What touches the paper cup from below is the last joint of the grabber's thumb. Design it from its main joint, which is zero, with x toward the tip.

At zero an M3 bolt clamps it to a flanged collar, with washer and lock nut behind. At (10, -4) a steering bar's collar passes through it. The piece turns on that 4 mm barrel and has 4.3 mm between flange and screw head.

The gripping side faces -y. It should hold round things 50 to 75 mm across, of 100 g, with a pinch of about 4 N. The end should lie roughly 40 mm from the joint. When the hand shuts it passes between two fingers 40 mm apart.

With the hand blocked open, the steering bar loads its collar with up to 195 N by estimate. Children poke with it, so no point. We need 500 a year with no tooling, in the same wooden look as the rest.

The barrel at the heel leaves 4.3 mm between flange and head, which fits 4 mm plywood. Birch plywood gives the wooden look, and laser cutting needs no tool at 500 a year.

The bolt at the joint is clamped, so its hole is 3.1 mm. The heel turns, so its hole is 4.2 mm. There 195 N bears on 4 × 4 mm, or 12 MPa. The outline has a radius of 4.5 mm round that hole and leaves 2.4 mm of wood.

The gripping side swells into a pad of 10 mm radius near x = 30. A rounded pad touches a cup of any size without a corner digging in. Between heel and pad the edge is hollow.

The end is rounded with a 1.5 mm radius and lies 40.5 mm from the joint. The back is one convex curve of 110 mm radius, so the piece is deepest near the joint, where bending is greatest, and slim at the tip.

CAD program (FreeCAD, mm):

```python
"""Thumb tip."""

import math
import FreeCAD as App
import Part
from FreeCAD import Vector

SHEET = 4  # birch plywood, picked at 3.8 to 4.1
BOLT_HOLE_D = 3.1  # close on an M3 bolt
COLLAR_D = 4
RUN_D = COLLAR_D + 0.2  # a plate turns on a collar
ORIGIN = Vector(0, 0, 0)
THUMB_TIP_HEEL = Vector(10, -4, 0)
THUMB_PAD, THUMB_PAD_R = Vector(29.5, 3.5, 0), 10
THUMB_TIP_RIM = [
    (ORIGIN, 6, 0),
    (THUMB_TIP_HEEL, 4.5, -45),
    (THUMB_PAD, THUMB_PAD_R, 20),
    (Vector(39, 0, 0), 1.5, 110),  # tip, back
]


def turned(point, angle):
    return App.Rotation(Vector(0, 0, 1), angle).multVec(point)


def heading(vector):
    return math.degrees(math.atan2(vector.y, vector.x))


def meet(a, radius_a, b, radius_b, side):
    """Where two circles cross: left of the line from a to b (side 1), or right of it (-1)."""
    span = (b - a).Length
    angle = math.degrees(math.acos((radius_a**2 + span**2 - radius_b**2) / (2 * radius_a * span)))
    return a + turned(Vector(radius_a, 0, 0), heading(b - a) + side * angle)


def tangent_points(corner, following):
    """The two ends of the edge that leaves one round corner and runs into the next."""
    a, radius_a, sweep = corner
    b, radius_b = following[:2]
    if sweep:
        centre = meet(a, abs(sweep - radius_a), b, abs(sweep - radius_b), math.copysign(1, sweep))
        return (
            a + (a - centre) * (radius_a / (sweep - radius_a)),
            b + (b - centre) * (radius_b / (sweep - radius_b)),
        )
    outward = turned((b - a).normalize(), -math.degrees(math.acos((radius_a - radius_b) / (b - a).Length)))
    return a + outward * radius_a, b + outward * radius_b


def radius_arc(start, end, radius):
    """The short arc between two points, bulging to the right of the way (to the left if radius < 0)."""
    half = (end - start) * 0.5
    sagitta = radius - math.copysign(math.sqrt(radius**2 - half.Length**2), radius)
    middle = start + half + turned(half, -90) * (sagitta / half.Length)
    return Part.Arc(start, middle, end).toShape()


def corner_arc(centre, start, end):
    """The arc round a corner, counterclockwise from start to end."""
    angle = (heading(end - centre) - heading(start - centre)) % 360
    middle = centre + turned(start - centre, angle / 2)
    return Part.Arc(start, middle, end).toShape()


def outline(rim):
    """A face of tangent lines and arcs."""
    ends = [tangent_points(corner, following) for corner, following in zip(rim, rim[1:] + rim[:1])]
    edges = []
    for corner, before, after in zip(rim, ends[-1:] + ends, ends):
        start, end = after
        if corner[1]:
            edges.append(corner_arc(corner[0], before[1], start))
        if corner[2]:
            edges.append(radius_arc(start, end, corner[2]))
        else:
            edges.append(Part.LineSegment(start, end).toShape())
    return Part.Face(Part.Wire(edges))


tip = outline(THUMB_TIP_RIM).extrude(Vector(0, 0, SHEET))
tip = tip.cut(Part.makeCylinder(BOLT_HOLE_D / 2, SHEET, ORIGIN))
tip = tip.cut(Part.makeCylinder(RUN_D / 2, SHEET, THUMB_TIP_HEEL))

result = tip
Part.show(result)
```
